This panel is the floor of a wooden desk box and carries a wall frame 291 x 88 mm outside and 267 x 64 mm inside, centred on it; fingers lift the box by the panel's edge, which must stand out beyond the walls but stay within 340 x 115 mm. Measured from the panel's centre, the long walls have pilot holes 9.5 mm deep in their lower edges at x = 0 and +/-105, y = +/-38 mm, and four feet, 12 mm high, sit below at x = +/-131, y = +/-32 mm; all take brass countersunk screws 2.5 x 16 mm, whose heads lie 2 mm deep. It passes on 50 N from the lid and 17 N of filled weight, in dry rooms with wood at 6 to 9% moisture, and 2,000 are needed a year.

The panel is wide and glued to a frame, so it should move little: teak, routed from planed board with the grain along its length.

At 305 x 102 mm it overhangs the walls by 7 mm all round, enough for fingertips. The upper edge is a 6 mm quarter-round, which leaves 1 mm of flat outside the walls. The lower edge is eased to 1 mm.

Thickness is 9 mm. A screw sunk 2 mm then bites 16 + 2 - 9 = 9 mm into the wall, within its 9.5 mm pilot. The six clearance holes are 2.8 mm, with countersinks opening to 9 mm so that the heads go below the surface. The feet's pilots are 1.8 mm across and 6.5 mm deep, so they end blind and the floor inside stays whole.

A raised step, 266.4 x 63.4 x 1 mm, fits between the walls with 0.3 mm to spare on each side. It locates the frame during gluing.

CAD program (CadQuery, mm):

```python
"""Base."""

import cadquery as cq

LENGTH, WIDTH = 305, 102
OVERHANG = 7
WALL = 12
FOOT_H = 12
BASE_H = 9
TONGUE, TONGUE_PLAY = 1, 0.3  # height of the raised step between the walls, and its play on each side
EDGE_R, UNDER_R, CORNER_R = 6, 1, 3
FOOT_X = 131
FOOT_Y = 32
BODY_L, BODY_W = LENGTH - 2 * OVERHANG, WIDTH - 2 * OVERHANG
INSIDE_L, INSIDE_W = BODY_L - 2 * WALL, BODY_W - 2 * WALL
TONGUE_L, TONGUE_W = INSIDE_L - 2 * TONGUE_PLAY, INSIDE_W - 2 * TONGUE_PLAY
SCREW_D, SCREW_L, SCREW_PILOT, SCREW_CLEAR, SCREW_SUNK = 2.5, 16, 1.8, 2.8, 2
SCREW_SINK = 2 * (SCREW_D + SCREW_SUNK)
TIP_ROOM = 0.5
SCREW_REACH = SCREW_L + SCREW_SUNK + TIP_ROOM
WALL_SCREW_XS = (-105, 0, 105)
WALL_SCREWS = [(x, side * (BODY_W - WALL) / 2) for side in (-1, 1) for x in WALL_SCREW_XS]
FEET = [(FOOT_X, FOOT_Y), (-FOOT_X, FOOT_Y), (-FOOT_X, -FOOT_Y), (FOOT_X, -FOOT_Y)]
STANDING = (True, True, False)


def moulded_panel(height):
    """A board with a quarter-round edge, blunt corners and an eased lower edge."""
    moulding = (
        cq.Workplane("XY")
        .box(LENGTH, WIDTH, height, centered=STANDING)
        .faces(">Z").edges().fillet(EDGE_R)
    )
    return (
        cq.Workplane("XY")
        .box(LENGTH, WIDTH, height, centered=STANDING)
        .edges("|Z").fillet(CORNER_R)
        .faces("<Z").edges().fillet(UNDER_R)
        .intersect(moulding)
    )


base = (
    moulded_panel(BASE_H)
    .faces(">Z").workplane(origin=(0, 0, 0))
    .rect(TONGUE_L, TONGUE_W)
    .extrude(TONGUE)
    .faces("<Z").workplane(origin=(0, 0, 0))
    .pushPoints(WALL_SCREWS)
    .cskHole(SCREW_CLEAR, SCREW_SINK, 90)
    .faces("<Z").workplane(origin=(0, 0, 0))
    .pushPoints(FEET)
    .hole(SCREW_PILOT, SCREW_REACH - FOOT_H)
)

result = base
```
